A burette rests sideways against two fixed metal posts, and each post needs a soft cover that also sets the tube's depth. The post is 5.6 mm across at its root, 5.2 mm at its tip and 12.5 mm long; tubes of 12, 14 and 18 mm cross it at right angles with their axis 8.3 mm from the root, pressed on with up to about 11 N. The cover must stay on without glue, pull off by hand when worn, and stand water and 70% ethanol; 120,000 are needed a year.

Soft contact, grip on glass and ethanol point to EPDM rubber, compression moulded as a closed cap.

The bore is 5 mm at the mouth and tapers with the post, so it is stretched by about 0.6 mm all the way down. That holds it on and still lets fingers pull it off.

To set the depth, the outside narrows from 11.2 mm to about 9 mm, with the waist centred 8.3 mm from the mouth. The flanks slope at 19 degrees. Every tube from 12 to 18 mm is too large to reach the rounded bottom, so it settles on both flanks and centres itself.

About 2.2 mm of rubber remains at the waist. The waist would trap the part in a straight-drawn cavity, so the cavity splits along the sleeve's axis and a core pin forms the bore.

The model, in CadQuery:

```python
"""Waisted sleeve."""

from math import radians, tan
import cadquery as cq

PIN_DRAFT = 1
EDGE = 0.5
POST_L = 12.5
SPOOL_D, SPOOL_L, SPOOL_WAIST, SPOOL_MID, SPOOL_FLANK = 11.2, 14.5, 8.6, 8.3, 3.8  # the waist lies SPOOL_MID from the mouth
SLEEVE_BORE, SLEEVE_CONE = 5, 0.6  # the bore is drawn unstretched


def slope(angle):
    return tan(radians(angle))


def outline(corners):
    """A sketch through corners (u, v, radius)."""
    points = [c[:2] for c in corners]
    sketch = cq.Sketch().polygon(points + points[:1])
    for u, v, radius in corners:
        if radius > 0:
            corner = cq.selectors.NearestToPointSelector((u, v, 0))
            sketch = sketch.reset().vertices(corner).fillet(radius)
    return sketch.reset()


def sleeve(flank, length):
    """A closed rubber cap that hangs from z = 0; flank is its outside as (r, z, corner radius)."""
    bore, depth = SLEEVE_BORE / 2, POST_L + 0.3
    corners = [(bore, 0, 0), *flank, (0, -length - SLEEVE_CONE, 0), (0, -depth, 0), (bore - depth * slope(PIN_DRAFT), -depth, 0.6)]
    return cq.Workplane("XZ").placeSketch(outline(corners)).revolve(360, (0, 0, 0), (0, 1, 0))


r = SPOOL_D / 2

result = sleeve([(r, 0, EDGE), (r, SPOOL_FLANK - SPOOL_MID, 2), (SPOOL_WAIST / 2, -SPOOL_MID, 4), (r, -SPOOL_FLANK - SPOOL_MID, 2), (r, -SPOOL_L, 1)], SPOOL_L)
```
